- Shuts the moving end of a gauge's pressure tube and carries the pivot screw that pulls the pointer linkage.
- Datum: centre of the tube's end face.
- Tube: phosphor bronze, flat oval, 14 × 4 mm with 1.9 mm corner radii, straight over its last 4 mm.
- Pivot screw: M2, 3.5 mm long under its shoulder. Its axis runs parallel to the tube's 14 mm width, 2.6 mm beyond the end face and central in the 4 mm thickness. The shoulder seats 8 mm forward of the datum.
- A link swings 0.2 mm in front of that seat, so nothing may stand proud of it.
- Pressure inside reaches 3.25 MPa in surges. A fixed stop then catches the screw's head and holds back about 0.6 mm of tube travel.
- Wetted by water up to 100 °C, or by air.
- Quantity: 50,000 a year.

This part is a plug and a screw anchor in one, and it must not leak. A cap that laps the tube all round gives the solder a long joint loaded in shear. At the surge the end load is at most 3.25 × 14 × 4 = 182 N. A 4 mm lap on a 32.7 mm perimeter gives 131 mm², so the solder sees 1.4 MPa.

I saw 9 mm lengths from 16 × 6 mm brass bar, so the bar's four faces need no milling. C360 mills and taps cleanly and takes solder. The pocket is 14.2 × 4.2 mm, which leaves 0.1 mm all round for solder and walls of 0.9 mm. Its 2 mm corners suit a 4 mm cutter.

Behind the pocket, 5 mm of solid brass takes the M2 hole. The hole is blind and passes 1.6 mm from the pocket floor, so it opens no path for the water. It is drilled 6 mm deep and tapped for 4.5 mm, so the 3.5 mm screw seats on its shoulder before it runs out of thread.

The model, in CadQuery:

```python
"""Tip piece. A closed cap that laps the tube's end all round, from -y; tapped for the link screw."""

import cadquery as cq

SOLDER_GAP = 0.1
TUBE_W = 14
TUBE_T = 4
TUBE_EDGE = 1.9
CAP_W, CAP_L, CAP_LAP, CAP_END, CAP_SCREW, CAP_TAPPED, CAP_DRILLED = 6, 16, 4, 5, 2.6, 4.5, 6
LINK_SCREW_D = 2
LINK_SCREW_PITCH = 0.4

pocket = (
    cq.Workplane("ZX")
    .rect(TUBE_W + 2 * SOLDER_GAP, TUBE_T + 2 * SOLDER_GAP)
    .extrude(CAP_LAP)
    .edges("|Y")
    .fillet(TUBE_EDGE + SOLDER_GAP)
)

result = (
    cq.Workplane("XY")
    .box(CAP_W, CAP_LAP + CAP_END, CAP_L)
    .translate((0, (CAP_LAP - CAP_END) / 2, 0))
    .cut(pocket)
    .faces(">Z")
    .workplane(origin=(0, 0, 0))
    .pushPoints([(0, -CAP_SCREW)])
    .cboreHole(LINK_SCREW_D - LINK_SCREW_PITCH, LINK_SCREW_D, CAP_TAPPED, CAP_DRILLED)
    .faces(">Z")
    .workplane(origin=(0, 0, 0))
    .pushPoints([(0, -CAP_SCREW)])
    .cskHole(LINK_SCREW_D, LINK_SCREW_D + LINK_SCREW_PITCH, 90, CAP_TAPPED)
)
```
